A servo's horn turns shaft torque into pushrod pull, and owners want several holes to choose from, about 7.5 mm from the axis, for clevis pins of 1.5 mm. It fits a steel shaft with the standard 25-tooth spline, 5.9 mm across and 3.5 mm long, and an M2.5 screw with a 5 mm head; below the shaft's end, a fixed 14 mm tower begins at 2.9 mm, with a recess 9.6 mm wide down to 3.6 mm. The pull is 180 N at stall and 60 N lastingly, outdoors, the horn must have no play on the shaft, and 20,000 are made a year.

Play on the spline would show directly at the control surface, so the socket is 0.02 mm tight on each flank. PA6 is soft enough to give there, and moulding forms the 25 small teeth at no extra step.

The disc is 21 mm across and 2.1 mm thick. It has four rows of three 1.6 mm holes, 7.5 mm from the axis in the middle of a row and 8.3 mm at its ends.

A 9 mm hub reaches 0.3 mm short of the recess's floor. The socket then covers 3.3 mm of the spline, lead-ins included, and the flanks see about 24 MPa at stall. The socket starts with a cone, to find the shaft.

The screw head sits in a 6 mm well, inside a crown on eight ribs.

The weak point is the pin hole: 180 / (1.5 x 2.1) = 57 MPa at stall, which may stretch moist nylon over time. The lasting load gives 19 MPa. Repeated stalls need a test.

CAD program (CadQuery, mm):

```python
"""Horn. Its origin is the middle of the disc's underside."""

import math
import cadquery as cq

DRAFT = 0.6
LEAD_IN = 0.3
EDGE = 0.1
SPLINE_D, SPLINE_TEETH, SPLINE_MODULE, SPLINE_ANGLE, SPLINE_L, SPLINE_TOP = 5.9, 25, 0.22, 30, 3.5, 40.9  # the 25-tooth servo spline
HORN_D, HORN_T, HORN_TOP, HORN_ANGLE = 21, 2.1, 43.1, 51.5
HOLE_D, HOLE_ROW_R, HOLE_PITCH = 1.6, 7.5, 3.5
WELL_D, WELL_DEPTH, CROWN_D, CROWN_H, DISH_D, DISH_DEPTH, SPOKE_W, SPOKES = 6, 1, 7.3, 0.5, 9.2, 0.4, 0.45, 8
HUB_D, HUB_L, HUB_BORE, HORN_HOLE, SPLINE_PRESS = 9, 3.4, 5.35, 2.7, 0.02  # tight on each flank


def polar(radius, angle):
    return radius * math.cos(angle), radius * math.sin(angle)


def toothed(module, teeth, tip_d, root_d, backlash, pressure_angle):
    """The section of an involute gear, with a tooth on +X."""
    alpha = math.radians(pressure_angle)
    base = module * teeth / 2 * math.cos(alpha)
    tip, root = tip_d / 2, root_d / 2
    thickness = module * math.pi / 2 - backlash

    def half_tooth(radius):
        roll = math.acos(base / radius)
        return thickness / (module * teeth) + math.tan(alpha) - alpha - math.tan(roll) + roll

    radii, pitch = (root, (root + tip) / 2, tip), 2 * math.pi / teeth
    section = cq.Workplane("XY").moveTo(*polar(root, -half_tooth(root)))
    for k in range(teeth):
        rising = [polar(r, k * pitch - half_tooth(r)) for r in radii]
        falling = [polar(r, k * pitch + half_tooth(r)) for r in reversed(radii)]
        section = (
            section.threePointArc(rising[1], rising[2])
            .threePointArc(polar(tip, k * pitch), falling[0])
            .threePointArc(falling[1], falling[2])
            .threePointArc(polar(root, (k + 0.5) * pitch), polar(root, (k + 1) * pitch - half_tooth(root)))
        )
    return section.close().val()


def spline(press, root_d):
    """The 25-tooth servo spline, standing on z = 0, and drafted; smaller by press, it is the horn's socket."""
    sections = []
    for z in (0, SPLINE_L):
        less = 2 * (press + z * math.tan(math.radians(DRAFT)))
        section = toothed(SPLINE_MODULE, SPLINE_TEETH, SPLINE_D - less, root_d - less, less, SPLINE_ANGLE)
        sections.append(section.moved(cq.Location((0, 0, z))))
    return cq.Solid.makeLoft(sections, True)


socket_top, dish_z, crown_z = SPLINE_TOP - HORN_TOP + HORN_T, HORN_T - DISH_DEPTH, HORN_T + CROWN_H

horn = (
    cq.Workplane("XY")
    .circle(HORN_D / 2)
    .extrude(HORN_T, taper=DRAFT)
    .faces(">Z")
    .edges()
    .fillet(0.15)
)
horn = horn.union(cq.Workplane("XY").circle(HUB_D / 2).extrude(-HUB_L, taper=DRAFT))
holes = (
    cq.Workplane("XY")
    .rarray(2 * HOLE_ROW_R, HOLE_PITCH, 2, 3)
    .circle(HOLE_D / 2)
    .extrude(HORN_T, both=True)
    .rarray(HOLE_PITCH, 2 * HOLE_ROW_R, 3, 2)
    .circle(HOLE_D / 2)
    .extrude(HORN_T, both=True)
)
horn = horn.cut(holes)

# a crown round the screw stands in a shallow dish, on eight sloping ribs
dish = cq.Workplane("XY", origin=(0, 0, dish_z))
horn = horn.cut(dish.circle(DISH_D / 2).extrude(DISH_DEPTH))
crown = cq.Workplane("XY", origin=(0, 0, dish_z)).circle(CROWN_D / 2).extrude(crown_z - dish_z)
horn = horn.union(crown)
rib = (
    cq.Workplane("XZ")
    .polyline([
        (WELL_D / 2, dish_z),
        (DISH_D / 2 + EDGE, dish_z),
        (DISH_D / 2 + EDGE, dish_z + EDGE),
        (CROWN_D / 2 - EDGE, crown_z),
        (WELL_D / 2, crown_z),
    ])
    .close()
    .extrude(SPOKE_W / 2, both=True)
)
for k in range(SPOKES):
    horn = horn.union(rib.rotate((0, 0, 0), (0, 0, 1), 360 * k / SPOKES))
horn = (
    horn.faces(">Z")
    .workplane(origin=(0, 0, 0))
    .cboreHole(HORN_HOLE, WELL_D, WELL_DEPTH + CROWN_H)
)

# socket for the 25-tooth servo spline
socket = spline(SPLINE_PRESS, HUB_BORE)
horn = horn.cut(socket.moved(cq.Location((0, 0, socket_top - SPLINE_L), (0, 0, 1), -HORN_ANGLE)))
horn = horn.cut(
    cq.Solid.makeCone(SPLINE_D / 2 + EDGE, HUB_BORE / 2 - EDGE, LEAD_IN + EDGE, cq.Vector(0, 0, -HUB_L))
)

result = horn
```
